The body of a closed, fanless servo motor joins front flange to rear shield, holds the steel stator against 26 N m and sheds its heat, at up to 110 °C in coolant spray; 1,000 are needed a year. Measured from its front joint face, the flange's 90.94 mm spigot enters 6 mm, the stator (93.08 to 93.18 mm across, 80 mm long, fitted from behind) starts at 25 mm, and the shield's 93.94 mm spigot enters 6 mm from the rear joint face at 115 mm, both spigots carrying O-rings. Four M4 screws enter each end by up to 11 mm at radius 51.5 mm, 15 degrees anticlockwise of the diagonals as seen from behind; M8 mounting bolts with 13 mm heads lie on the diagonals at radius 57.5 mm and need 40 mm of free length behind the front face, and the bay is 120 mm wide.

The body needs three true bores, a good path for heat and a constant outside, so I cut it from an aluminium extrusion, 100 mm square with corners at radius 55 mm. All bores are finished in one chucking: 91 mm in front, 93 mm for the stator and 94 mm behind, so the stator passes the rear seat and stops on a 1 mm shoulder.

Heating to 150 °C opens the 93 mm bore by 0.28 mm, enough for the tightest stator. In service aluminium outgrows steel by about 0.09 mm, so the joint also gets retaining compound.

The flats keep 3.5 mm of wall round the stator. Milled corner pockets, 16 mm wide and 45 mm long, clear the bolt heads by 1.5 mm and leave 3 mm over the bore. The M4 threads are 13 mm deep, which leaves 2 mm beyond the screws. Paint protects the outside.

CAD program (CadQuery, mm):

```python
"""Housing."""

from math import radians, tan
import cadquery as cq

FRAME = 100
LEAD_IN = 0.5
TIE_R = 51.5                        # circle of all body screws
TIE_ANGLE = 60
SPIGOT_L = 6
FLANGE_T = 10
HOUSING_L, HOUSING_D = 115, 110
FRONT_SEAT_D, REAR_SEAT_D = 91, 94
TIE_THREAD, TIE_DRILL = 13, 17
RELIEF_W, RELIEF_L, RELIEF_FLOOR = 16, 45, 49.5
RELIEF_CORNER, RELIEF_FILLET = 6.5, 4
STACK_Z = 35
STATOR_D = 93


def turned(points):
    """A closed section of (radius, z) points, revolved about Z."""
    return cq.Workplane("XZ").polyline(points).close().revolve(360, (0, 0), (0, 1))


def tapped(d, core, thread, drill):
    """Half section of a blind tapped hole that runs from z = 0 down, with the drill's point."""
    return [(0, 0), (d / 2, 0), (d / 2, -thread), (core / 2, -thread), (core / 2, -drill), (0, -drill - core / 2 * tan(radians(20)))]


def bolt_relief():
    """Room for a mounting bolt's head and key, on the +x side."""
    return (
        cq.Workplane("YZ", origin=(RELIEF_FLOOR, 0, 0))
        .rect(RELIEF_W, 2 * RELIEF_L)
        .extrude(10)
        .edges("|X").fillet(RELIEF_CORNER)
        .faces("<X").edges().fillet(RELIEF_FILLET)
    )


def ring(workplane, tool, radius, start):
    """Four copies of a tool around the workplane's origin."""
    return workplane.polarArray(radius, start, 360, 4).eachpoint(
        lambda loc: tool.val().moved(loc), useLocalCoordinates=True
    )


c, front, stator, rear = LEAD_IN, FRONT_SEAT_D / 2, STATOR_D / 2, REAR_SEAT_D / 2
shoulder, seat = STACK_Z - FLANGE_T, HOUSING_L - SPIGOT_L - 1
relief, hole = bolt_relief(), turned(tapped(4, 3.3, TIE_THREAD, TIE_DRILL))

# stepped bore
bore = turned([(0, 0), (front + c, 0), (front, 2 * c), (front, shoulder), (stator, shoulder), (stator, seat - 2 * c), (rear, seat),
               (rear, HOUSING_L - 2 * c), (rear + c, HOUSING_L), (0, HOUSING_L)])

front_end = cq.Workplane(cq.Plane(origin=(0, 0, 0), xDir=(1, 0, 0), normal=(0, 0, -1)))
rear_end = cq.Workplane("XY", origin=(0, 0, HOUSING_L))

# the square of the frame, its corners turned to HOUSING_D
housing = (
    cq.Workplane("XY")
    .box(FRAME, FRAME, HOUSING_L, centered=(True, True, False))
    .intersect(cq.Workplane("XY").circle(HOUSING_D / 2).extrude(HOUSING_L))
    .cut(bore)
    .cut(ring(cq.Workplane("XY"), relief, 0, 45))
    .cut(ring(rear_end, hole, TIE_R, TIE_ANGLE))
    .cut(ring(front_end, hole, TIE_R, -TIE_ANGLE))
)

result = housing
```
